We need the hub that joins a lamp's swing arm to a fixed upright shaft. Heights are below the hub's top face.

- Shaft: 30 mm. Plain bushes are 30 × 34 × 15 mm.
- The arm is a 20 × 40 mm steel tube, welded on with its centre 63 mm down. It puts 170 N m of bending into the hub.
- Travel is 310°. A screw head on the shaft, 10 mm across, reaches from 14 to 20 mm off the axis, 6 mm down. It must meet something solid at both ends of the travel.
- Two 2 mm leads come out of the shaft 60 mm down and go on into the arm. They must survive the full travel, and be laid in place after the hub is on the shaft.
- Three M10 × 1 brake screws, 12.5 mm long, press pads on the shaft.
- The column above is 56 mm across; the hub should continue its line.
- Number needed: 400 a year.

The bushes go as far apart as a 92 mm hub allows below the stop: 65 mm between centres. The bending then puts 170 / 0.065 = 2.6 kN on each, or 5.8 MPa, which suits plain polymer bushes.

The body is S355, turned to 56 mm, because it must be welded to the arm. Welding pulls it out of round, so the 34 mm bush seats and the stop are cut afterwards.

The top 12 mm holds a recess, 44 mm across, for the screw head. The land left standing in it stops the head after 155° each way.

Between the bushes a chamber, 44 mm across and 22 mm high, leaves 7 mm round the shaft for the leads to roll in a loop. A 7 mm hole takes them into the arm. Through a 20 mm window the loop is laid once the hub is on.

The brake screws go where the wall is 12.5 mm thick, at 90° to the arm and clear of its weld.

CAD program (CadQuery, mm):

```python
"""Hub."""

from math import cos, radians, sin
import cadquery as cq

COLUMN_D = 56
SEAT_D = 34
WAIST_D = 31
BUSH_L = 15
SWING = 155
RECESS_H = 12
RECESS_CORNER = 2
STOP_HEAD_D = 10
BRAKE_D = 10
LEAD_HOLE = 7
HUB_L = 92
HUB_BRAKES = ((90, -34), (-90, -34), (-90, -71))
CHAMBER_Z = -53
CHAMBER_H = 22
HUB_LEAD_Z = -49
ACCESS_D, ACCESS_ANGLE = 20, 55  # the leads are caught and their loop is laid through this window, once the hub is on
WELL_D = 44
EDGE = 0.5


def polar(r, angle, z=0):
    return (r * cos(radians(angle)), r * sin(radians(angle)), z)


def radial(outside, angle, z, d, depth):
    """The tool for a hole drilled towards the axis, to a depth below the outside diameter."""
    plane = cq.Plane(origin=polar(outside / 2, angle, z), normal=polar(1, angle))
    return cq.Workplane(plane).workplane(offset=2).circle(d / 2).extrude(-(depth + 2))


HUB_HOLES = [
    radial(COLUMN_D, 0, HUB_LEAD_Z, LEAD_HOLE, 10),
    radial(COLUMN_D, ACCESS_ANGLE, CHAMBER_Z, ACCESS_D, 10),
    *(radial(COLUMN_D, *at, BRAKE_D, 16) for at in HUB_BRAKES),
]


def stop_recess():
    """The room in which the head of a stop screw swings about +x; the land that is left stops it both ways."""
    apex = -(STOP_HEAD_D / 2) / sin(radians(SWING))
    x, y, _ = polar(WELL_D, SWING)
    land = (
        cq.Workplane("XY")
        .polyline([(apex, 0), (apex + x, y), (apex + x, -y)])
        .close()
        .extrude(-RECESS_H)
    )
    return (
        cq.Workplane("XY")
        .circle(WELL_D / 2)
        .extrude(-RECESS_H)
        .cut(land)
        .edges("|Z")
        .edges("<X")
        .fillet(RECESS_CORNER)
    )


def hub_section():
    """The half section of the hub, anticlockwise."""
    upper, lower = -RECESS_H - BUSH_L, BUSH_L - HUB_L
    top, bottom = CHAMBER_Z + CHAMBER_H / 2, CHAMBER_Z - CHAMBER_H / 2
    return cq.Workplane("XZ").polyline([
        (SEAT_D / 2, -HUB_L),
        (COLUMN_D / 2, -HUB_L),
        (COLUMN_D / 2, 0),
        (SEAT_D / 2, 0),
        (SEAT_D / 2, upper),
        (WAIST_D / 2, upper),
        (WAIST_D / 2, top),
        (WELL_D / 2, top),
        (WELL_D / 2, bottom),
        (WAIST_D / 2, bottom),
        (WAIST_D / 2, lower),
        (SEAT_D / 2, lower),
    ]).close()


body = hub_section().revolve(360, (0, 0, 0), (0, 1, 0))
body = body.faces("<Z").edges().chamfer(EDGE)
body = body.faces(">Z").edges(cq.selectors.RadiusNthSelector(-1)).chamfer(EDGE)
body = body.cut(stop_recess())
for hole in HUB_HOLES:
    body = body.cut(hole)

result = body
```
